This part runs up and down inside the tower of a sample changer and carries the probe head. Datum: the lead screw's axis at the part's lower face; y runs rearward.

1. Guides: two 10 mm rods at x = ±40, y = 0, with four plain bushes, 12 mm outside and 10 mm long, to be pressed in.
2. Screw nut, from below: body 10.2 mm, flange 22 x 3.5 mm, M3 holes on a 16 mm circle.
3. The head's support bolts to a face at y = -26: M4 at (±43, heights 26 and 44), 4 mm dowels at (±43, 35).
4. A fixed sheet 64 mm wide passes at y = -23.5 to -22.
5. A 3 mm pin at the rear, height 40 mm, trips the position switch at the top of the stroke. The switch's fork reaches forward to y = 15, and the block must pass it. A wall stands at y = 23.
6. Stroke 150 mm, in 202 mm between buffers.
7. The head's centre is 99 mm forward. The screw pushes with up to 90 N.
8. Dry running; 600 a year.

The overhanging head makes this a question of guide length. Stroke and buffers leave 52 mm, so the block is 50 mm tall, and bushes at its two ends stand 40 mm apart. If the head jams at full push, 90 x 99 / 40 = 223 N falls on each pair. That is 111 N per bush, or 1.1 MPa on its 10 x 10 mm.

It is sawn from aluminium flat bar and milled. The 12 mm bush bores and the nut's bore are cut in one set-up, which keeps them parallel without adjustment.

The block is 104 x 40 mm in plan. A groove 68 mm wide and 7 mm deep lets the fixed sheet through, and leaves two front pads for the screws and dowels.

The nut's flange is sunk flush, so it takes none of the stroke. Its bore is 10.5 mm, 0.3 mm over the nut's body. Two 18 mm holes beside it save about 70 g of lifted mass.

CAD program (build123d, mm):

```python
"""Carriage."""

from math import copysign, cos, radians, sin
from build123d import *

LIFT_Y = 270
ROD_X = 40
CARRIAGE, CARRIAGE_Z, CARRIAGE_FRONT = (104, 40, 50), 210, 244
GROOVE, LIGHTENING = (68, 7), (18, 22)
BUSH = (12, 10)
NUT_D, NUT_FLANGE, NUT_PCD = 10.2, (22, 3.5), 16
BRIDGE = (100, 44, 5)
BRIDGE_SCREWS = [(x, z) for x in (-43, 43) for z in (236, 254)]
BRIDGE_DOWEL, BRIDGE_DOWELS = (4, 10), [(x, 245) for x in (-43, 43)]
FLAG_AT, FLAG = (0, 250), (3, 12)
ADD = Mode.ADD
CUT = Mode.SUBTRACT
UP = (0, 0, 1)
FRONT = (0, -1, 0)
REAR = (0, 1, 0)
RIGHT = (1, 0, 0)
TAP_DRILL = {3: 2.5, 4: 3.3, 5: 4.2, 8: 6.8}


def polar(r, angle):
    return r * cos(radians(angle)), r * sin(radians(angle))


def circle_of(d, count, first=0):
    return [polar(d / 2, first + 360 * k / count) for k in range(count)]


def across(axis, level, u=0, v=0):
    """The plane square to an axis at a level; u and v are the other two coordinates, in their order."""
    if axis == "X":
        return Plane((level, u, v), x_dir=REAR, z_dir=RIGHT)
    return Plane((u, level, v), x_dir=RIGHT, z_dir=FRONT) if axis == "Y" else Plane((u, v, level))


def unit(axis):
    return Vector({"X": RIGHT, "Y": REAR, "Z": UP}[axis])


def slab(x, y, z, mode=ADD):
    with Locations((min(x), min(y), min(z))):
        Box(abs(x[1] - x[0]), abs(y[1] - y[0]), abs(z[1] - z[0]), align=Align.MIN, mode=mode)


def rod(d, start, end, at=((0, 0),), axis="Z", mode=ADD):
    """Round bosses or holes from one level to another; a pair of diameters tapers them."""
    foot = (Align.CENTER, Align.CENTER, Align.MIN)
    with Locations(*[Location(Plane(across(axis, start, *p).origin, z_dir=unit(axis) * (end - start))) for p in at]):
        if isinstance(d, tuple):
            Cone(d[0] / 2, d[1] / 2, abs(end - start), align=foot, mode=mode)
        else:
            Cylinder(d / 2, abs(end - start), align=foot, mode=mode)


def tapped(d, start, end, at=((0, 0),), axis="Z"):
    """Blind threads, drilled three pitches deeper."""
    rod(d, start, end, at, axis, CUT)
    rod(TAP_DRILL[d], start, end + copysign(3 * (d - TAP_DRILL[d]), end - start), at, axis, CUT)


(w, depth, h), front = CARRIAGE, CARRIAGE_FRONT - LIFT_Y
with BuildPart() as carriage:
    slab((-w / 2, w / 2), (front, front + depth), (0, h))
    slab((-GROOVE[0] / 2, GROOVE[0] / 2), (front, front + GROOVE[1]), (0, h), CUT)  # the baffle runs through here
    rod(BUSH[0], 0, h, circle_of(2 * ROD_X, 2), mode=CUT)
    for z, way in ((0, 1), (h, -1)):
        rod((BUSH[0] + 0.8, BUSH[0]), z, z + way * 0.4, circle_of(2 * ROD_X, 2), mode=CUT)
    rod(NUT_D + 0.3, 0, h, mode=CUT)
    rod(LIGHTENING[0], 0, h, [(s * LIGHTENING[1], -2) for s in (1, -1)], mode=CUT)
    rod(NUT_FLANGE[0] + 0.5, 0, NUT_FLANGE[1], mode=CUT)
    tapped(3, NUT_FLANGE[1], NUT_FLANGE[1] + 8, circle_of(NUT_PCD, 2, 90))
    rod(BRIDGE_DOWEL[0] - 0.02, front, front + BRIDGE_DOWEL[1] - BRIDGE[2], [(x, z - CARRIAGE_Z) for x, z in BRIDGE_DOWELS], "Y", CUT)
    tapped(4, front, front + 10, [(x, z - CARRIAGE_Z) for x, z in BRIDGE_SCREWS], "Y")
    rod(FLAG[0] - 0.02, front + depth, front + depth - FLAG[1] / 2, [(FLAG_AT[0], FLAG_AT[1] - CARRIAGE_Z)], "Y", CUT)

result = carriage.part
```
